A drone's tank hangs from four hand latches. Each latch has a steel hook, and this part gives the hook something to pull on.

The datum is the top face of the tank's rail, midway between two M5 threads that stand 28 mm apart:
- The hook is 4.76 mm thick and pulls upward.
- It catches a 6 mm steel pin whose axis lies 34 mm above the rail, parallel to the line through the threads. The pin must be held firmly.
- The hook swings on and off the pin and needs about 1 mm free on each side.
- Across the pin, the drone's frame stands 17 mm from its axis on one side. On the other the latch's open grip hangs down: up to 8 mm from the axis it leaves 41 mm above the rail, and less farther out.
- Pull: about 250 N when shut, up to 500 N in a full-thrust climb.

It is wetted with chemicals and used several times a day. 4,000 a year.

Two cheeks on a foot hold the pin at both ends, so the hook pulls between them and not on an overhang. That shape is a constant section. I extrude it in 6061-T6, saw it to 22 mm and anodise it.

The gap is 7.0 mm, which leaves 1.1 mm beside the hook. The cheeks are 4.5 mm thick and end 7 mm above the pin's axis. Both are reamed in line, 0.03 mm under the pin's size, so it is pressed in.

The foot is 40 mm wide and 4 mm thick, and takes two M5 screws. Taken as a beam on its screws, it bends most between the cheeks: half the pull, 250 N, acts at a cheek's middle, 8.3 mm from the screw, and gives 2.1 N m on a section of 22 by 4 mm, or 35 MPa. The cheeks see under 4 MPa of tension.

The part in CadQuery (millimetres):

```python
"""Latch keeper. Its longer end, toward -Y, faces the drone's frame; the shorter one clears the open grip."""

import cadquery as cq

LOCK_PIN_D = 6
KEEPER_PIN = 34
KEEPER_SCREW = 14
HOOK_T = 4.76
SIDES = (-1, 1)
PRESS = 0.03  # a pin's hole is reamed so much under size

KEEPER_SPAN = (-14, 8)
CLEVIS_CHEEK = 4.5
CLEVIS_FOOT = 4

gap = HOOK_T + 2.2
half = gap / 2 + CLEVIS_CHEEK
top = KEEPER_PIN + 7
length = KEEPER_SPAN[1] - KEEPER_SPAN[0]

# foot, cheeks and the gap between them
end = cq.Workplane("XY", origin=(0, KEEPER_SPAN[0], 0))
along_y = (True, False, False)
body = (
    end.box(2 * (KEEPER_SCREW + 6), length, CLEVIS_FOOT, centered=along_y)
    .union(end.box(2 * half, length, top, centered=along_y))
    .cut(end.workplane(offset=CLEVIS_FOOT).box(gap, length, top, centered=along_y))
)

# corners inside the gap, then those outside the cheeks and on top of the foot
body = body.edges("|Y").filter(lambda e: abs(e.Center().x) < gap / 2 + 0.1).fillet(0.5)
body = (
    body.edges("|Y")
    .filter(lambda e: abs(e.Center().x) > half - 0.1 and e.Center().z > CLEVIS_FOOT / 2)
    .fillet(1)
)

pin_hole = (
    cq.Workplane("YZ", origin=(0, 0, KEEPER_PIN))
    .circle((LOCK_PIN_D - PRESS) / 2)
    .extrude(half + 1, both=True)
)
screw_holes = (
    cq.Workplane("XY", origin=(0, 0, -1))
    .pushPoints([(side * KEEPER_SCREW, 0) for side in SIDES])
    .circle(5.5 / 2)
    .extrude(CLEVIS_FOOT + 2)
)

result = body.cut(pin_hole).cut(screw_holes)
```
